This part turns a knee drive's torque into the pull of a rod, and stops the knee at both ends of its travel. Datum: the drive's output face, z outward; x points from the axis to the rod's pin.

- The output face is the inner ring of the drive's bearing, 50 to 56 mm across. It stands 0.15 mm proud of the threaded part inside it, and the crank must clamp it there. The fixed outer ring, from 60 mm, lies level with it.
- Output: pilot bore 26 mm, at least 2 deep; six M4 threads on a 38 mm circle, at 30, 90 degrees and so on from x; a 4 mm dowel on that circle at 120 degrees.
- Round the output, a fixed rim of 61 mm bore reaches z 1.5. Beyond it a fixed plate reaches z 2.
- Rod pin at x = 22: collar 12 mm across and 2.9 high, drawn down by an M4 screw from below. The rod's middle runs at z 10.
- Rubber pads, z 2.3 to 13.3 and radius 36 to 48, must be met opposite the pin, 6 mm each side of the x axis. Bolt heads start at radius 51.
- Peak torque 39 N m; rod force up to 2.35 kN. 2,000 a year.

The rod pulls 4 mm above the crank's top face, so the pin tries to tip out. I want a hard, stiff seat for it, and mill the crank from 7075 plate.

The pin's collar sits in a bore of 12 mm, 2 mm deep, whose floor and wall take the tipping moment while the M4 screw holds it down. A 25.96 mm nose centres the crank in the output, the dowel sets its angle, and six countersunk M4 screws clamp it without heads in the rod's way.

A 57 mm boss clamps the bearing's inner ring and lifts the 60 mm disc to z 2.5, clear of the rim and the plate. The stop lug, 12 mm wide, runs from there to z 13.5, so it meets the pads over all but 0.2 mm of their height, and it ends at radius 50.5, inside the bolt heads. At peak torque a pad pushes with 39 / 0.0417 = 935 N. The lug's root then sees 935 x 11.7 / 264 = 41 MPa, and 6 mm fillets soften the corner.

The model, in build123d:

```python
"""Crank."""

import math
from build123d import *

CRANK_R = 22  # the lever at the rod's other end has the same: a parallelogram


def polar(r, angle, about=(0, 0)):
    return about[0] + r * math.cos(math.radians(angle)), about[1] + r * math.sin(math.radians(angle))


def circle_of(r, count, first=0):
    return [polar(r, first + k * 360 / count) for k in range(count)]


CLEAR = {3: 3.4, 4: 4.5, 5: 5.5}  # ISO 273, medium
SINK = {3: 6.72, 4: 8.96}  # ISO 10642 heads
DOWEL_SLIP = 4.03
SLIP = 0.04  # comes off a spigot
LEAD = 0.4  # lead-in chamfer
HIP_X = 10
ACT_OUT = 58
OUT_PILOT = 26
OUT_BOSS = 57
OUT_SCREWS = circle_of(19, 6, 30)
OUT_DOWEL = polar(19, 120)
COUPLING_T, FLANGE_BOSS = 7, 2
KNEE_X = HIP_X + ACT_OUT + COUPLING_T
KNEE_LUG_W = 12
CHEEK_OUT = 146.5
CRANK_X = KNEE_X + ACT_OUT
CUT = Mode.SUBTRACT


def spin(profile, mode=Mode.ADD):
    """Revolves corners (diameter, z) about z."""
    with BuildSketch(Plane.XZ) as half:
        Polygon(*[(d / 2, z) for d, z in profile], align=None)
    return revolve(half.sketch, Axis.Z, mode=mode)


def slab(sketch, z0, z1, mode=Mode.ADD, on=Plane.XY):
    """Extrudes a flat sketch from z0 to z1 of a plane."""
    return extrude(on.offset(z0) * sketch, z1 - z0, dir=on.z_dir, mode=mode)


def discs(points, d):
    with BuildSketch() as flat:
        with Locations(*points):
            Circle(d / 2)
    return flat.sketch


def pad(w, h, r=0, at=(0, 0), turn=0):
    """A rectangle with round corners; with r half of a side, a slot."""
    with BuildSketch() as flat:
        with Locations(at):
            if not r:
                Rectangle(w, h, rotation=turn)
            elif 2 * r < min(w, h):
                RectangleRounded(w, h, r, rotation=turn)
            else:
                SlotOverall(max(w, h), min(w, h), rotation=turn + 90 * (h > w))
    return flat.sketch


def holes(points, d, z0, z1, on=Plane.XY):
    slab(discs(points, d), z0, z1, CUT, on)


def posts(points, d, z0, z1, on=Plane.XY, mode=Mode.ADD):
    slab(discs(points, d), z0, z1, mode, on)


def countersinks(points, m, top, bottom, on=Plane.XY, mode=CUT):
    """Clearance holes for ISO 10642 screws whose heads lie flush at top."""
    way = math.copysign(1, bottom - top)
    hole = spin([(0, top - way), (SINK[m], top - way), (SINK[m], top), (CLEAR[m], top + way * (SINK[m] - CLEAR[m]) / 2), (CLEAR[m], bottom), (0, bottom)], Mode.PRIVATE)
    add([on * Pos(*p) * hole for p in points], mode=mode)


NOSE_Z = -2
OUTPUT_NOSE = [(OUT_PILOT - SLIP - 2 * LEAD, NOSE_Z), (OUT_PILOT - SLIP, NOSE_Z + LEAD), (OUT_PILOT - SLIP, 0), (OUT_BOSS, 0), (OUT_BOSS, FLANGE_BOSS)]
CRANK_T, CRANK_BOSS = 6, FLANGE_BOSS + 0.5
CRANK_LUG, CRANK_LUG_TOP = (27, KNEE_LUG_W, 2, (-37, 0)), CHEEK_OUT - CRANK_X
ROD_SEAT_D, ROD_SEAT, ROD_SCREW_SINK = 12, 2, 0.2  # a rod pin's seat, H7, its depth, and that of its screw's head


def rod_pin_seat(at, top, bottom):
    holes([at], ROD_SEAT_D, top - ROD_SEAT, top)
    countersinks([at], 4, bottom + ROD_SCREW_SINK, top)


with BuildPart() as crank:
    spin([(0, NOSE_Z), *OUTPUT_NOSE, (0, FLANGE_BOSS)])
    slab(pad(*CRANK_LUG) + discs([(0, 0)], 60), CRANK_BOSS, CRANK_T)
    posts([(0, 0)], OUT_BOSS, FLANGE_BOSS, CRANK_BOSS)
    fillet([e for e in crank.edges().filter_by(Axis.Z) if -31 < e.center().X < -28 and abs(abs(e.center().Y) - KNEE_LUG_W / 2) < 1], 6)
    slab(pad(*CRANK_LUG), CRANK_T, CRANK_LUG_TOP)
    countersinks(OUT_SCREWS, 4, CRANK_T, NOSE_Z)
    holes([OUT_DOWEL], DOWEL_SLIP, NOSE_Z, CRANK_T)
    rod_pin_seat((CRANK_R, 0), CRANK_T, 0)

result = crank.part
```
